Behind this panel lie a robot's battery and board tray, which slide out when it is off. It also carries the rear controls. Datum: y from the centreline, z from the floor, mm.

- The shell's opening is 295 wide; its lower edge is at z 58. The ledge above has its top face at z 292 and stops 2 inside the shell's outer face, so the panel can cover its edge. The panel must lie flush with the 1.5 thick shell.
- M4 nuts sit behind the opening's edges at y ±137, z 80, 175 and 270.
- Main switch at (-90,235): 22 mm thread with an upward key 2.9 wide, reaching 12.7 from its centre. Charging socket at (90,235): 22 mm thread.
- Infrared receiver at (0,177.5): 12 mm thread.
- Charging block centred at (0,135): its 140 x 46 boss, with corners of radius 6, passes through; screws at ±78, ±22 from its centre.
- An 80 mm fan at (0,228), holes on 71.5, must breathe but keep fingers out.
- 200 a year, indoors, in full view.

Everything here is a hole in a flat sheet, so the hatch is one laser-cut blank of 1.5 mm DC01, the shell's own thickness, painted white. At 294 x 234 mm it leaves 0.5 mm at each side, and six M4 screws hold it.

The switch hole is 22.5 mm with a 3.2 mm keyway, so the switch can't turn with its knob. The socket's hole is plain. The charging block's opening has 0.3 mm to spare all round, so the block is set by its four screws.

For the fan I cut nine slots instead of one round hole. They are 4 mm wide at 8 mm pitch, and their centre lines end on a 74 mm circle. That leaves about half of the circle open, and the slots are too narrow for a finger.

The part in CadQuery (millimetres):

```python
"""Rear hatch."""

import math
import cadquery as cq


def both(*points):
    """Each point below the sketch's origin, then above it."""
    return [(x, side * y) for x, y in points for side in (-1, 1)]


def corners(x, y):
    return both((-x, y), (x, y))


CLEAR = {3: 3.4, 4: 4.5, 5: 5.5, 6: 6.6, 8: 9, 10: 10.5}  # clearance holes
PANEL_HOLE = 22.5
PANEL_KEY = (3.2, 13)
THIN = 1.5
LENGTH = 770
REAR = LENGTH / 2
BASE_Z = 55
LEDGE_Z = 292
SKIRT_Z = BASE_Z + 2 * THIN
HATCH_Y = 147
HATCH_LAP = 20
HATCH_SCREWS = (80, 175, 270)
FAN_Z = 228
FAN_HOLES = 71.5
VENT_PITCH, VENT_W, VENT_D = 8, 4, 74
SWITCH_Y = -90
SOCKET_Y = 90
SWITCH_Z = 235
CHARGE_Z = 135
CHARGE_BOSS = (140, 46, 2.5)
CHARGE_R = 6
CHARGE_SCREWS = corners(78, 22)
RECEIVER_Z = 177.5
RECEIVER_THREAD = 12


def rear_wall(y, z):
    return cq.Workplane("YZ", origin=(REAR, y, z))


HATCH_SCREW_AT = [(side * (HATCH_Y - HATCH_LAP / 2), z) for side in (-1, 1) for z in HATCH_SCREWS]
FAN_SCREWS = corners(FAN_HOLES / 2, FAN_HOLES / 2)

hatch = (
    rear_wall(0, (SKIRT_Z + LEDGE_Z) / 2)
    .rect(2 * HATCH_Y, LEDGE_Z - SKIRT_Z)
    .extrude(-THIN)
    .edges("|X")
    .fillet(2)
)
hatch = hatch.cut(rear_wall(0, 0).pushPoints(HATCH_SCREW_AT).circle(CLEAR[4] / 2).extrude(-THIN))

hatch = hatch.cut(rear_wall(SWITCH_Y, SWITCH_Z).circle(PANEL_HOLE / 2).extrude(-THIN))
hatch = hatch.cut(rear_wall(SWITCH_Y, SWITCH_Z + PANEL_KEY[1] / 2).rect(*PANEL_KEY).extrude(-THIN))
hatch = hatch.cut(rear_wall(SOCKET_Y, SWITCH_Z).circle(PANEL_HOLE / 2).extrude(-THIN))
hatch = hatch.cut(rear_wall(0, RECEIVER_Z).circle(RECEIVER_THREAD / 2 + 0.15).extrude(-THIN))

charge_opening = (
    rear_wall(0, CHARGE_Z)
    .rect(CHARGE_BOSS[0] + 0.6, CHARGE_BOSS[1] + 0.6)
    .extrude(-THIN)
    .edges("|X")
    .fillet(CHARGE_R)
)
hatch = hatch.cut(charge_opening)
hatch = hatch.cut(rear_wall(0, CHARGE_Z).pushPoints(CHARGE_SCREWS).circle(CLEAR[4] / 2).extrude(-THIN))

hatch = hatch.cut(rear_wall(0, FAN_Z).pushPoints(FAN_SCREWS).circle(CLEAR[4] / 2).extrude(-THIN))
for row in range(-4, 5):
    vent_length = round(math.sqrt(VENT_D**2 - (2 * row * VENT_PITCH) ** 2))
    hatch = hatch.cut(rear_wall(0, FAN_Z + row * VENT_PITCH).slot2D(vent_length, VENT_W).extrude(-THIN))

result = hatch
```
